Four of these posts, in pairs 8 mm between centres, carry the rear end of a solar panel above the deck of a small race car. Each stands upright in a blind socket, 3.8 mm deep and bored to suit, and the panel's underside passes 69.9 mm above the deck over the post's centre, falling toward the front at 7.5 degrees. Whoever catches the car at the finish may push one post's top forward with 5 N. The car runs outdoors in dry weather, and 12,000 posts are needed a year.

Bamboo rod of 6 mm is stiff and light, and in pairs at 8 mm it leaves 2 mm between the posts for glue. The catch bends one post with 5 x 69.5 = 348 N·mm. On a section modulus of 21.2 mm³ that is 16 MPa, low for bamboo. A 4 mm rod would bend five times as far.

The end is sawn square, so the sloping panel rests on the front of its rim. That lies 3 mm ahead of the centre, where the panel is 0.4 mm lower, so the post stands 69.5 mm above the deck. With the 3.8 mm in the socket it is 73.3 mm long. It stands on the socket's floor, and so the saw cut and the socket's depth together set the panel's height: an error in either moves it by as much.

The part in CadQuery (millimetres):

```python
"""Rear dowel."""

import cadquery as cq

DOWEL_D = 6
REAR_DOWEL_H = 69.5
SOCKET_DEPTH = 3.8

result = (
    cq.Workplane("XY")
    .workplane(offset=-SOCKET_DEPTH)
    .circle(DOWEL_D / 2)
    .extrude(SOCKET_DEPTH + REAR_DOWEL_H)
)
```
